This body sits in a water line and uses the flow to draw liquid up through a branch below. Distances run down from the water axis.

- Ends: screw into two 1/2-14 NPT female fittings, in line. Flow direction must be visible.
- Water: up to 7 bar, 20 °C. Suction should start at 35% pressure loss or less, with 2 bar at the inlet, and draw up to 140 L/h.
- Branch: takes a cap with an M17 x 1.5 female thread, 21 mm outside and 25 mm over its grips. The cap's mouth stops at 16.5 mm and its floor lies at 28.2 mm.
- On that floor lies a rubber washer, 15 mm across, 2 mm thick, hole 5.5 mm, to be squeezed 20%.
- An 8 mm check ball rests on the washer, which bulges and lifts it 0.6 mm. It must open at 3 to 10 kPa and lift at least 1.5 mm.
- Spring: 4.8 mm outside, 13.8 mm free, 0.073 N/mm.
- Grains up to 0.25 mm pass.
- 20,000 a year.

PP suits water and chemicals, and a split mould with three side cores forms body and male threads in one shot. Two cores meet at the 4 mm throat. The bore then steps to 5 mm, and the 3 mm suction hole opens 0.5 mm behind the step. The cones include 39.6° and 9.7°.

The wall is thinnest under the first port thread, at 1.9 mm: 0.7 × 8.0 / 1.9 = 2.9 MPa. Four ribs bridge the narrow waist, hexagons take a wrench, and an arrow points to the outlet.

The branch ends at 26.6 mm, which leaves 1.6 mm for the 2 mm washer. Four ribs guide the ball with 0.3 mm all round, so grains pass. Their steps stop it after 3 mm, or 2.4 mm from the bulged washer. The spring's shoulder at 7.5 mm leaves it 12.4 mm long, 11.8 mm with the bulge: 2.0 × 0.073 N over 23.8 mm² is 6 kPa.

CAD program (CadQuery, mm):

```python
"""Injector."""

import cadquery as cq
from math import atan, cos, degrees, pi, radians, sqrt, tan

DRAFT, PIN_DRAFT = 1.0, 0.6
SLOPE = tan(radians(DRAFT))
GRIT_GAP = 0.3  # round the check ball, wider than the largest grains


class Thread:
    def __init__(self, d, pitch, taper, crest, root):
        self.d, self.pitch, self.taper, self.crest, self.root = d, pitch, taper, crest, root


PORT, PORT_D, PORT_TURNS = Thread(19.26, 1.814, 1 / 16, 0.36, 0.39), 21.34, 9  # 1/2-14 NPT, ASME B1.20.1
NECK, NECK_TURNS = Thread(15.98, 1.5, 0, 0.26, 0.28), 6  # M17 x 1.5 - 6g under the cap
GROOVE_RIM = 0.41  # pitches; past every crest, and short of the sharp vee
INLET_X, OUTLET_X, PORT_L = -61.5, 86.5, 19.0
COLLAR_AF, COLLAR_T = 25.4, 4.5
BARREL_D, WAIST_D, WAIST_X = 18.0, 12.0, (-11.0, -2.0, 38.0)
RIB_R, RIB_T = 10.0, 2.2
MOUTH_D, BORE_D, THROAT_D, MIXER_D, SUCTION_D = 14.0, 13.0, 4.0, 5.0, 3.0
NOZZLE_X, THROAT_X, STEP_X, DIFFUSER_X = -16.5, -4.0, -2.0, 45.0
CAP_DROP = 16.5
BRANCH_ROOT_D, BRANCH_SHOULDER = 11.0, 10.0
ARROW_X, ARROW_L, ARROW_HEAD, ARROW_W = 42.0, 18.0, 7.0, 3.5
NECK_D, SHOULDER_D, SHOULDER_T = 16.0, 20.0, 1.6
CAP_POCKET = 11.7
NOSE_D = 15.0
NOSE_L = 1.5
WASHER_T = 2.0
WASHER_SQUEEZE = 0.4
SEAT_HOLE = 5.5
NECK_IN = CAP_POCKET - WASHER_T + WASHER_SQUEEZE
BRANCH_L = CAP_DROP + NECK_IN
CHECK_BALL_D, CHECK_LIFT, CHAMBER_D, CHAMBER_ROOF, GUIDE_T = 8.0, 3.0, 10.6, 12.0, 1.0
SPRING_SEAT = 7.5
SPRING_POCKET = 5.4
CHECK_DEPTH = CAP_DROP + CAP_POCKET - WASHER_T - sqrt(CHECK_BALL_D**2 - SEAT_HOLE**2) / 2
CHECK_STOP = CHECK_DEPTH - CHECK_LIFT - sqrt(CHECK_BALL_D**2 - SPRING_POCKET**2) / 2
FRONT = cq.Plane.named("XZ")  # its normal points to -y


def revolved(points, axis="Z"):
    """Revolves (radius, z) points about Z, or (x, radius) points about X."""
    axis_end = (1, 0, 0) if axis == "X" else (0, 1, 0)
    return cq.Workplane("XZ").polyline(points).close().revolve(360, (0, 0, 0), axis_end)


def thread_r(thread, z, rise):
    """A thread's radius at z from the male's tip, so many pitches outside its pitch line."""
    return (thread.d + z * thread.taper) / 2 + rise * thread.pitch


def groove(thread, first, last, way=-1):
    """A thread's groove from one turn to another, counted along +z from the male's tip; way is 1 for a female thread."""
    pitch, start, turns = thread.pitch, first * thread.pitch, round(last - first)
    lean = atan(thread.taper / 2)
    helix = cq.Wire.makeHelix(
        pitch, turns * pitch / cos(lean), thread_r(thread, start, 0), cq.Vector(0, 0, start),
        angle=degrees(lean) or 360.0,  # 360 makes a straight helix
    ).Edges()[0]
    path = cq.Wire.assembleEdges(
        [helix.trim(helix.paramAt(k / turns), helix.paramAt((k + 1) / turns)) for k in range(turns)]
    )
    corners = (thread.root, -1), (thread.root, 1), (-GROOVE_RIM, 1), (-GROOVE_RIM, -1)
    cut = (
        cq.Workplane("XZ")
        .polyline([(thread_r(thread, start, way * h), start + side * pitch * (0.25 - h * tan(pi / 6))) for h, side in corners])
        .close()
        .sweep(path, isFrenet=True, transition="transformed")
    )
    return cut.rotate((0, 0, 0), (0, 0, 1), 360 * first - 90 * way)  # a male groove ends on the line of its mould's pull


def pipe_end(thread, pipe_d, length):
    """Outline of a male NPT end over its crests, from the chamfer at its tip."""
    crest, chamfer_l = thread_r(thread, 0, thread.crest), thread.pitch
    return [(thread_r(thread, 0, -thread.root) - 0.2, 0), (thread_r(thread, chamfer_l, thread.crest), chamfer_l),
            (pipe_d / 2, (pipe_d - 2 * crest) / thread.taper), (pipe_d / 2, length)]


def neck(tip, way):
    """Outline of a cap's neck: nose, thread, and the shoulder that sets the washer's squeeze"""
    nose, crest, shoulder = NOSE_D / 2, thread_r(NECK, 0, NECK.crest), SHOULDER_D / 2
    points = [(0, 0), (nose, 0), (nose, NOSE_L), (crest, NOSE_L + 0.8), (crest, NECK_IN - 0.4), (crest + 0.4, NECK_IN),
              (shoulder, NECK_IN), (shoulder, NECK_IN + SHOULDER_T - 0.6), (NECK_D / 2, NECK_IN + SHOULDER_T)]
    return [(r, tip + way * z) for r, z in points]


NOZZLE = [(INLET_X, 0), (INLET_X, MOUTH_D / 2), (NOZZLE_X, BORE_D / 2), (THROAT_X, THROAT_D / 2), (STEP_X, THROAT_D / 2), (STEP_X, 0)]
DIFFUSER = [(STEP_X, 0), (STEP_X, MIXER_D / 2), (DIFFUSER_X, BORE_D / 2), (OUTLET_X, MOUTH_D / 2), (OUTLET_X, 0)]


def collar():
    """A wrench collar along X, with its drafted back toward +x."""
    corner, flat = COLLAR_AF / 2 / cos(pi / 6), COLLAR_AF / 2
    half = [(corner, 0), (corner / 2, flat - corner / 2 * SLOPE), (0, flat), (-corner / 2, flat - corner / 2 * SLOPE)]
    hexagon = cq.Workplane("YZ").polyline([*half, *[(-u, -v) for u, v in half]]).close().extrude(COLLAR_T + 1)
    return hexagon.intersect(
        revolved([(0, 0), (0, flat - 0.4), (1, corner + 0.2), (COLLAR_T - 0.3, corner + 0.2),
                  (COLLAR_T + 0.5, BARREL_D / 2 - 1), (COLLAR_T + 0.5, 0)], "X")
    )


left, right = INLET_X + PORT_L, OUTLET_X - PORT_L
port = [(0, 0), *pipe_end(PORT, PORT_D, PORT_L + 1), (BARREL_D / 2, PORT_L + 1)]
injector = (
    revolved([*[(INLET_X + x, r) for r, x in port], (WAIST_X[0], BARREL_D / 2), (WAIST_X[1], WAIST_D / 2), (WAIST_X[2], BARREL_D / 2),
              *[(OUTLET_X - x, r) for r, x in port[::-1]]], "X")
    .union(collar().translate((left, 0, 0)))
    .union(collar().rotate((0, 0, 0), (0, 0, 1), 180).translate((right, 0, 0)))
)

# Four ribs bridge the waist
rib = (
    cq.Workplane("YZ", origin=(left + 1, 0, 0))
    .polyline([(0, -RIB_T / 2 - 0.3), (RIB_R, -RIB_T / 2 + 0.1), (RIB_R, RIB_T / 2 - 0.1), (0, RIB_T / 2 + 0.3)])
    .close()
    .extrude(right - left - 2)
)
for angle in (0, 90, 180, 270):
    injector = injector.union(rib.rotate((0, 0, 0), (1, 0, 0), angle))

# Flow arrow on the back
barb_x = ARROW_L - ARROW_HEAD
arrow = (
    cq.Workplane(FRONT)
    .workplane(offset=-BARREL_D / 2 + 1.5)
    .center(ARROW_X, 0)
    .polyline([(0, -ARROW_W / 2), (barb_x, -ARROW_W / 2), (barb_x, -ARROW_HEAD / 2), (ARROW_L, 0), (barb_x, ARROW_HEAD / 2),
               (barb_x, ARROW_W / 2), (0, ARROW_W / 2)])
    .close()
    .extrude(BARREL_D / 2 - RIB_R - 2)
)
branch = revolved([*neck(-BRANCH_L, 1), (NECK_D / 2, -BRANCH_SHOULDER), (BRANCH_ROOT_D / 2, -5), (BRANCH_ROOT_D / 2, 0), (0, 0)])
injector = injector.union(arrow).union(branch)

# Nozzle, throat and diffuser
injector = injector.cut(revolved(NOZZLE, "X")).cut(revolved(DIFFUSER, "X"))

# Check chamber; its stepped ribs guide ball and spring and stop the ball
chamber = revolved([(0, -BRANCH_L), (CHAMBER_D / 2, -BRANCH_L), (CHAMBER_D / 2 - 0.15, -CHAMBER_ROOF), (0, -SPRING_SEAT + 1.5)])
guide_rib = cq.Workplane("XY", origin=(0, 0, -BRANCH_L)).rect(NECK_D, GUIDE_T).extrude(BRANCH_L, taper=-PIN_DRAFT)
for angle in (45, 135):
    chamber = chamber.cut(guide_rib.rotate((0, 0, 0), (0, 0, 1), angle))
guide = CHECK_BALL_D / 2 + GRIT_GAP
chamber = chamber.union(
    revolved([(0, -BRANCH_L), (guide + 0.08, -BRANCH_L), (guide, -CHECK_STOP), (SPRING_POCKET / 2, -CHECK_STOP),
              (SPRING_POCKET / 2 - 0.1, -SPRING_SEAT), (SUCTION_D / 2 + 0.07, -SPRING_SEAT), (SUCTION_D / 2, 0), (0, 0)])
)
injector = injector.cut(chamber)

port_groove = groove(PORT, -1, PORT_TURNS)
injector = (
    injector
    .cut(port_groove.rotate((0, 0, 0), (0, 1, 0), 90).translate((INLET_X, 0, 0)))
    .cut(port_groove.rotate((0, 0, 0), (0, 1, 0), -90).translate((OUTLET_X, 0, 0)))
    .cut(groove(NECK, 0, NECK_TURNS).translate((0, 0, -BRANCH_L)))
)

result = injector
```
